Folding roof wings hang from an aluminium eave beam, and 240 intermediate hinge plates a year must both carry the pivot and stop the wing when it is open. With the pivot, an 8 mm sleeve, as zero, the eave's underside is 28 mm above and reaches 15 mm to each side. The open wing slopes 21° downward; its cross spar has its top face 15 mm above the wing's centre line through the pivot, starting 22 mm out, and a pane covers that face from 34 mm out. Folded, the wing hangs plumb, with the spar 22 mm below the pivot. Lifting the wing by its edge puts 300 N on each stop.

One flat plate can do both jobs, so it is cut by laser from 5 mm aluminium 5052-H32, which welds to the eave. Tumbling takes off the sharp edges.

The top edge is 28 mm wide, 1 mm inside the eave on each side. An 8.2 mm hole takes the pivot's sleeve.

A nose reaches out over the spar. Its lower edge is cut at the open wing's 21° and lies flat on the spar's top from 22 to 33 mm, which stops it 1 mm short of the pane. At its root the nose is about 15 mm high, so 300 N at its tip causes only about 22 MPa.

Below the pivot the plate ends at 14 mm with rounded corners. The spar passes underneath as the wing folds, and hangs 8 mm clear.

The part in CadQuery (millimetres):

```python
"""Hinge lug."""

from math import cos, radians, sin
import cadquery as cq


def sind(a): return sin(radians(a))


def cosd(a): return cos(radians(a))


SLEEVE_HOLE = {6: 8.2, 8: 10.2}
TIE_Z = 3020
HINGE_Z = 2992
WING_DROOP = 21
WING_INNER = 22
PANE_INNER = 34
LUG_T = 5


def flat(outline, t):
    """A plate that stands in the XZ plane, half of its thickness to each side.

    The outline is of (x, z) or (x, z, corner radius).
    """
    body = cq.Workplane("XZ").polyline([p[:2] for p in outline]).close().extrude(t / 2, both=True)
    for x, z, r in (p for p in outline if len(p) == 3):
        body = body.edges(cq.selectors.NearestToPointSelector((x, 0, z))).fillet(r)
    return body


def make_hinge_lug():  # its nose stops the open wing's spar
    top = TIE_Z - HINGE_Z
    nose = [
        (u * cosd(WING_DROOP) + 15 * sind(WING_DROOP), 15 * cosd(WING_DROOP) - u * sind(WING_DROOP))
        for u in (WING_INNER - 3, PANE_INNER - 1)
    ]
    lug = flat([(-14, top), (-14, -14, 12), (12, -14, 8), *nose, (nose[1][0], 14, 5), (14, top)], LUG_T)
    return lug.cut(cq.Workplane("XZ").circle(SLEEVE_HOLE[6] / 2).extrude(LUG_T, both=True))


result = make_hinge_lug()
```
